- One of two poles through which a mobile robot charges when it backs onto its station. A sprung pin of the station presses on the outer face, about once a night.
- Current: 2 A, behind a 5 A fuse.
- It lies on the flat rear face of a plastic block. From the contact's centre, that face is flat for 15 mm outward and 13 mm down.
- The block has pilot holes for 2.9 mm tapping screws 7 mm left and right of the centre. Their heads are 5.5 mm wide and 2.4 mm high.
- The lead arrives through a 4 mm hole, 6 mm above the centre.
- The other pole's centre is 40 mm away. Midway between them, 8 mm higher, sits an 8 mm round infrared receiver that must stay uncovered.
- Close to the floor, indoors: dust and mopping water.
- 120 a year.

This is a flat plate, so it is laser-cut and needs no bend. Copper takes a soldered lead on its back, over the 4 mm hole, and nickel plating keeps the face from tarnishing near a mopped floor.

At 26 × 22 mm it gives the station's pin as much to hit as the neighbours allow. The gap to the other pole is 40 − 26 = 14 mm, and the receiver's edge stays 3 mm clear. The current asks for little: a section of 22 × 1.5 mm is 33 mm² for 2 A.

Two 3.4 mm holes pass the tapping screws, and the corners are rounded to 2 mm.

The screw heads are a compromise. They stand 2.4 mm proud, so the pin has to land between them, on a strip 8.5 mm wide, or in the 8 mm above or below them.

The part in build123d (millimetres):

```python
"""Dock contact."""

from functools import cache
from build123d import *

ADD = Mode.ADD
CUT = Mode.SUBTRACT
Z = Vector(0, 0, 1)
FAR = 1000  # beyond any piece
CONTACT_SIZE = (26, 22, 1.5)
CONTACT_SCREWS = [(-7, 0), (7, 0)]
CLEAR = {2: 2.4, 2.9: 3.4, 3: 3.4, 3.5: 4, 4: 4.5, 4.2: 4.8, 5: 5.5, 6: 6.6, 8: 9}


def frame(origin, z=Z, x=None):
    return Location(Plane(Vector(origin), x_dir=x, z_dir=z))


def rod(d, start, end, mode=ADD):
    run = Vector(end) - Vector(start)
    with Locations(frame(start, run)):
        Cylinder(d / 2, run.length, align=(Align.CENTER, Align.CENTER, Align.MIN), mode=mode)


def disc(d, z0, z1, mode=ADD):
    rod(d, (0, 0, z0), (0, 0, z1), mode)


def holes(d, spots, z0=-FAR, z1=FAR):
    with Locations(*[(*spot, 0) for spot in spots]):
        disc(d, z0, z1, CUT)


def slab(size, z0, z1, radius, mode=ADD, at=(0, 0)):
    with BuildSketch(Plane.XY.offset(z0)) as section:
        with Locations(at):
            RectangleRounded(*size[:2], radius)
    extrude(section.sketch, z1 - z0, dir=Z, mode=mode)


@cache
def make_contact():
    with BuildPart() as contact:
        slab(CONTACT_SIZE, 0, CONTACT_SIZE[2], 2)
        holes(CLEAR[2.9], CONTACT_SCREWS)
    return contact.part


result = make_contact()
```
